- Holds the adjusting screw that draws a sliding reducer plate toward a gear rack and keeps it there.
- Datum: the machined face on which the plate slides. The plate is 12 mm thick, with an M6 thread in its edge 6 mm above that face.
- The face has two M6 threads, 28 mm apart, in a line parallel to the plate's edge and 20 mm from it. The adjusting screw runs midway between them.
- A locking nut, 5.2 mm thick, must fit between this part and the plate, with room to turn it.
- Free room: 60 mm out from the plate's edge and 60 mm along it.
- Pull on the adjusting screw: up to 2.9 kN.
- Two per machine, 120 a year; indoors.

A plain block is enough, since the screw only pulls on it. I saw it from bright flat bar, 20 x 15 mm in S235, to 44 mm long. Bright bar is flat and true enough to sit on the machined face without milling.

The 20 mm width, centred on its screws, leaves a 10 mm gap to the plate, so the 5.2 mm nut has nearly 5 mm to spare. The adjusting screw's hole lies 6 mm above the seat, level with the thread in the plate, so the pull is straight. The 15 mm height covers the screw's 10 mm head.

All three holes are plain, 6.6 mm. The two fixing screws stand 14 mm each side of the adjusting screw, which leaves 7.4 mm of steel between the crossing holes. Their clamping friction, about 2 x 10 kN x 0.15 = 3 kN, just covers the pull.

CAD program (FreeCAD, mm):

```python
"""Jack block."""

import FreeCAD as App
import Part
from FreeCAD import Vector

SEAT_T = 12
JACK_L = 44
JACK_W = 20
JACK_T = 15
JACK_SCREWS = 28
JACK_M = 6
DOWN = Vector(0, 0, -1)
BACK = Vector(0, 1, 0)
CLEARANCE = {4: 4.5, 5: 5.5, 6: 6.6, 8: 9, 12: 13.5, 16: 17.5, 20: 22}  # ISO 273


def row(count, pitch, middle=0):
    return [middle + (k - (count - 1) / 2) * pitch for k in range(count)]


def bores(points, d, depth, way=DOWN):
    return [Part.makeCylinder(d / 2, depth, Vector(*p), way) for p in points]


def make_jack_block():
    block = Part.makeBox(JACK_L, JACK_W, JACK_T, Vector(-JACK_L / 2, -JACK_W / 2, 0))
    holes = bores([(x, 0, JACK_T) for x in row(2, JACK_SCREWS)], CLEARANCE[6], JACK_T)
    holes += bores([(0, -JACK_W / 2, SEAT_T / 2)], CLEARANCE[JACK_M], JACK_W, BACK)
    return block.cut(holes)


result = make_jack_block()
Part.show(result)
```
